Job: close the ends of a suction gripper's beam and give integrators somewhere to fix sensors.

The beam's end is 120 × 46 mm, with M5 threads 12 mm deep at (±54.5, ±16) from its centre. A rubber seal, 1.6 mm thick when tight, lies between. Behind it only the middle hollow, 32 × 36 mm, is under vacuum, at 0.6 bar.

For accessories, provide a row of five M4 threads in the outer face and one M10 × 1 thread in each short side. None of them may open the vacuum.

There is 34 mm beyond the beam before the gripper sticks out past the carton, and that includes seal and screw heads. Two per gripper, 400 a year.

Vacuum pushes on this block with only 32 × 36 × 0.06 = 69 N, so the accessory threads decide its thickness. An M10 thread in the edge of a 20 mm block leaves 5 mm on each side of it. With seal and screw heads the end takes about 27 mm of the 34.

Flat bar of 6061-T6 already has the right thickness, so each block is sawn off and drilled, with no milled profile. It matches the beam at 120 × 46 mm.

The five M4 holes stand 13 mm apart on the centre line and are about 11 mm deep with their points, which leaves about 9 mm of metal towards the vacuum. The side holes are blind too and end well short of the M4 row. Four Ø5.5 holes let M5 × 30 screws reach 8 mm into the beam.

The part in build123d (millimetres):

```python
"""Beam end."""

from dataclasses import dataclass
from math import acos, asin, atan2, cos, dist, hypot, radians, sin, tan
from build123d import *

PITCH = {3: 0.5, 4: 0.7, 5: 0.8, 6: 1, 8: 1.25, 10: 1.5, 12: 1.75, 16: 2, 20: 2.5}
CLEAR = {3: 3.4, 4: 4.5, 5: 5.5, 6: 6.6, 8: 9, 10: 11, 12: 13.5, 16: 17.5, 20: 24}
BEAM_W = 120
BEAM_H = 46
BEAM_END_T = 20
BEAM_SCREWS = [(x, y) for x in (-54.5, 54.5) for y in (-16, 16)]


def row(count, pitch):
    return [(k - (count - 1) / 2) * pitch for k in range(count)]


def spans(circles):
    """Start, end and direction of each straight run of a belt laid anticlockwise round circles (x, y, r); a negative r is a hollow."""
    out = []
    for (ax, ay, ar), (bx, by, br) in zip(circles, [*circles[1:], circles[0]]):
        way = atan2(by - ay, bx - ax) + asin((ar - br) / hypot(bx - ax, by - ay))
        out.append(((ax + ar * sin(way), ay - ar * cos(way)), (bx + br * sin(way), by - br * cos(way)), (cos(way), sin(way))))
    return out


def belt(circles):
    """The face inside such a belt."""
    runs, edges = spans(circles), []
    for (a, b, heading), (c, _, _) in zip(runs, [*runs[1:], runs[0]]):
        edges.append(Edge.make_line(a, b))
        if dist(b, c) > 1e-6:
            edges.append(Edge.make_tangent_arc(b, heading, c))
    return Face(Wire(edges))


def outline(points):
    """A face through corners (x, y) or (x, y, radius)."""
    if sum(a[0] * b[1] - a[1] * b[0] for a, b in zip(points, [*points[1:], points[0]])) < 0:
        points = points[::-1]
    circles = []
    for before, corner, after in zip([points[-1], *points], points, [*points[1:], points[0]]):
        here, r = Vector(corner[:2]), corner[2] if len(corner) > 2 else 0
        u, v = (Vector(before[:2]) - here).normalized(), (Vector(after[:2]) - here).normalized()
        centre = here + (u + v).normalized() * (r / sin(acos(u.dot(v)) / 2)) if r else here
        circles.append((centre.X, centre.Y, r if v.cross(u).Z > 0 else -r))
    return belt(circles)


def between(x0, x1, y0, y1, r=0):
    return outline([(x0, y0, r), (x1, y0, r), (x1, y1, r), (x0, y1, r)])


def oblong(w, h, r=0, at=(0, 0)):
    return between(at[0] - w / 2, at[0] + w / 2, at[1] - h / 2, at[1] + h / 2, r)


def prism(sketch, z0, z1, plane=Plane.XY, mode=Mode.ADD):
    extrude(plane.offset(z0) * sketch, z1 - z0, dir=plane.z_dir, mode=mode)


def facing(way, x=0, y=0, z=0):
    """A plane through a point whose normal points out of the metal."""
    normal, across = {"+z": ((0, 0, 1), (1, 0, 0)), "-z": ((0, 0, -1), (1, 0, 0)), "+y": ((0, 1, 0), (-1, 0, 0)), "-y": ((0, -1, 0), (1, 0, 0)),
                      "+x": ((1, 0, 0), (0, 1, 0)), "-x": ((-1, 0, 0), (0, -1, 0))}[way]
    return Plane((x, y, z), across, normal)


@dataclass
class Cut:
    """A machined feature; it goes into the metal from its plane, and clears what stands up to `above` over it."""
    name: str
    plane: Plane

    def places(self, lift=0):
        return [self.plane.location * Pos(x, y, lift) for x, y in self.at]

    def round_tools(self, profile):
        tool = Solid.revolve(Plane.XZ * outline(profile), 360, Axis.Z)
        return [place * tool for place in self.places()]


@dataclass
class Holes(Cut):
    """Drilled holes, `depth` at full diameter. With `thread` they are tapped so deep; `spot` is a flat seat down to the plane, `sink` a countersink."""
    at: list
    d: float
    depth: float = 0
    thread: float = 0
    pitch: float = 0
    spot: float = 0
    sink: float = 0
    above: float = 0
    ream: bool = False

    def __post_init__(self):
        self.pitch = self.pitch or (PITCH[self.d] if self.thread else 0)
        self.core = round(self.d - self.pitch + 0.001, 1)
        self.depth = self.depth or self.thread + 3 * self.pitch
        self.point = self.core / 2 / tan(radians(70))

    def tools(self):
        r, profile = self.d / 2, [(0, -self.depth - self.point), (self.d / 2 if self.ream else self.core / 2, -self.depth)]
        if self.thread:
            profile += [(self.core / 2, -self.thread), (r, -self.thread)]
        if self.spot:
            profile += [(r, 0), (self.spot / 2, 0), (self.spot / 2, self.above)]
        elif self.sink:
            profile += [(r, r - self.sink / 2), (self.sink / 2, 0)]
        else:
            profile += [(r, self.above)]
        return self.round_tools([*profile, (0, profile[-1][1])])


def machined(cuts):
    if cuts:
        add([tool for cut in cuts for tool in cut.tools()], mode=Mode.SUBTRACT, clean=False)


CENTRE = [(0, 0)]
BEAM_END_HOLES = Holes("screws", facing("+z", z=BEAM_END_T), BEAM_SCREWS, CLEAR[5], BEAM_END_T + 1)
SPARE_TAPS = Holes("spare mounting holes", BEAM_END_HOLES.plane, [(x, 0) for x in row(5, 13)], 4, thread=8)
BEAM_END_PORTS = [Holes("spare port", facing(way, side * BEAM_W / 2, 0, BEAM_END_T / 2), CENTRE, 10, thread=10, pitch=1) for way, side in (("+x", 1), ("-x", -1))]

with BuildPart() as block:
    prism(oblong(BEAM_W, BEAM_H), 0, BEAM_END_T)
    machined([BEAM_END_HOLES, SPARE_TAPS, *BEAM_END_PORTS])

result = block.part
```
